- Anchors one post of a gantry loader to a workshop's concrete floor and carries the post's levelling studs.
- Eight threaded bosses, 45 mm across, are welded on top. From the plate's centre they stand at x = ±146 and y = ±90 and ±295 mm.
- The post's own base plate, 350 mm in x and 700 mm in y, sits on the studs, 41 mm above this part.
- Fitters set M16 floor anchors, and must be able to tighten them with the post standing.
- Load: up to 10 kN down. Braking adds 1,300 N along x, 1,950 mm above the floor.
- Indoors, with oil mist and wet cleaning.
- 120 a year.

The anchors must lie outside the 350 mm base plate, and that sets the width. I put eight holes at x = ±197 and y = ±110 and ±330. An anchor washer of 30 mm then clears the base plate's edge by 7 mm, and a socket goes straight down. With metal outside the holes the plate becomes 450 x 770 mm.

Braking makes 1,300 x 1.95 = 2.5 kN m. Over stud rows 292 mm apart that is 8.7 kN on one row, 51 mm from the anchors. At 19 mm thick the plate sees about 10 MPa, so thickness serves stiffness and weld flatness, not strength.

It is S235, cut by laser with its holes in one pass, then welded and painted. The 20 mm holes leave an M16 anchor 2 mm of room all round for a drill that wanders. The corners are cut off by 10 mm.

CAD program (build123d, mm):

```python
"""Floor plate."""

from build123d import *

FLOOR_W, FLOOR_L, FLOOR_T = 450, 770, 19.05
PLATE_CORNER = 10
ANCHOR_D = 20  # for M16 anchors, set on site
ANCHORS = [(x, y) for x in (-197, 197) for y in (-330, -110, 110, 330)]
DOWN = (Align.CENTER, Align.CENTER, Align.MAX)


def at_height(points, z):
    return [Pos(x, y, z) for x, y in points]


def holes(places, diameter, depth):
    with Locations(*places):
        Cylinder(diameter / 2, depth, align=DOWN, mode=Mode.SUBTRACT)


def plate_sketch(width, length):
    with BuildSketch() as plate:
        Rectangle(width, length)
        chamfer(plate.vertices(), PLATE_CORNER)
    return plate.sketch


with BuildPart() as plate:
    extrude(plate_sketch(FLOOR_W, FLOOR_L), amount=FLOOR_T)
    holes(at_height(ANCHORS, FLOOR_T), ANCHOR_D, FLOOR_T)

result = plate.part
```
